Six track rollers carry a crawler that works under 10 m of dirty water. Each turns on a fixed axle between two frame walls.

Measured from the roller's middle, alike on both sides:
- wall faces at 45 mm, each with a hole for an M10 bolt;
- a ball bearing, 20 mm bore, from 18 to 32 mm;
- a seal's steel sleeve, bore 19.92 mm, from 34.5 to 44.5 mm.

Requirements:
- One roller may stand on a stone and take a whole track's share, 2.2 kN.
- The sealed hub must be filled with grease after assembly, with no air left for the water's pressure to squeeze.
- No rust under the seals.
- 360 a year.

Rust under a seal sleeve would end the roller's life, so the axle is 304 stainless. It is turned from bar, and only the 20 mm seats are ground, to a light press fit in the bearings.

A 25 mm collar, 36 mm long, sets the bearings' places from inside. The ends are square at 90 mm overall and tapped M10, 20 mm deep, so the walls clamp the axle and it cannot turn.

The bearings load it 20 mm in from each wall: 1.1 kN × 20 mm = 22 N m, or 30 MPa in the 20 mm section where the 10 mm thread ends.

From each end a blind 4 mm way, 37 mm deep, meets a cross hole of its own in the collar, 12 mm from the middle. One leads grease into the hub, the other lets its air out, and no separate nipple stands out to be knocked off.

A single way from end to end would not fill the hub: with one bolt out, the seals hold its air in, and with the other out too, the grease runs straight through the axle. The 16 mm of steel left between the blind ways sends it through the hub. The bearings and the gaps to the seals are packed by hand at assembly. Before the roller goes between the walls, where only the bolts hold it, grease is pumped in at one end, with the roller turning, until it leaves the other without bubbles. Both threads are then wiped clean as deep as the bolts reach, or the bolts would press that grease into the full hub and could push out a seal.

The part in CadQuery (millimetres):

```python
"""Roller axle."""

import cadquery as cq

PITCH = {3: 0.5, 4: 0.7, 5: 0.8, 6: 1, 8: 1.25, 10: 1.5, 12: 1.75, 14: 1.5, 16: 2, 18: 1.5, 22: 1.5}  # M14, M18 and M22 are the fine threads of ISO 9974 oil ports
TIGHT = 0.01
ROLLER_HUB_W = 86
WHEEL_BEARING, WHEEL_SEAT = (20, 47, 14), 25  # ball bearing 6204: bore, outside, width; depth of its seat in the hub
GREASE_WAY = 4
CROSS_HOLE = 12  # from the axle's middle, one on each side
BEAM_W = 100
BEAM_T = 5
BEAM_INSIDE = BEAM_W - 2 * BEAM_T


def tapped(part, side, d, depth):
    """A blind thread, drilled three pitches deeper."""
    part = part.faces(side).workplane().hole(d, depth)
    return part.faces(side).workplane().hole(round(d - PITCH[d] + 0.01, 1), depth + 3 * PITCH[d])


def axle(hub_w, face):
    """One cross hole leads grease into the hub, the other lets the hub's air out."""
    r, shoulder = (WHEEL_BEARING[0] + TIGHT) / 2, hub_w / 2 - WHEEL_SEAT
    half = [(0, face), (r - 0.5, face), (r, face - 1), (r, shoulder), (12.5, shoulder)]
    body = (
        cq.Workplane("XZ")
        .polyline(half + [(x, -z) for x, z in reversed(half)])
        .close()
        .revolve(360, (0, 0), (0, 1))
    )
    cross_holes = (
        cq.Workplane("YZ")
        .pushPoints([(0, -CROSS_HOLE), (0, CROSS_HOLE)])
        .circle(GREASE_WAY / 2)
        .extrude(20, both=True)
    )
    return body.cut(cross_holes)


end = BEAM_INSIDE / 2
part = axle(ROLLER_HUB_W, end)
for side in (">Z", "<Z"):
    part = part.faces(side).workplane().hole(GREASE_WAY, end - CROSS_HOLE + GREASE_WAY)  # blind, so that the grease must go through the hub
    part = tapped(part, side, 10, 20)

result = part
```
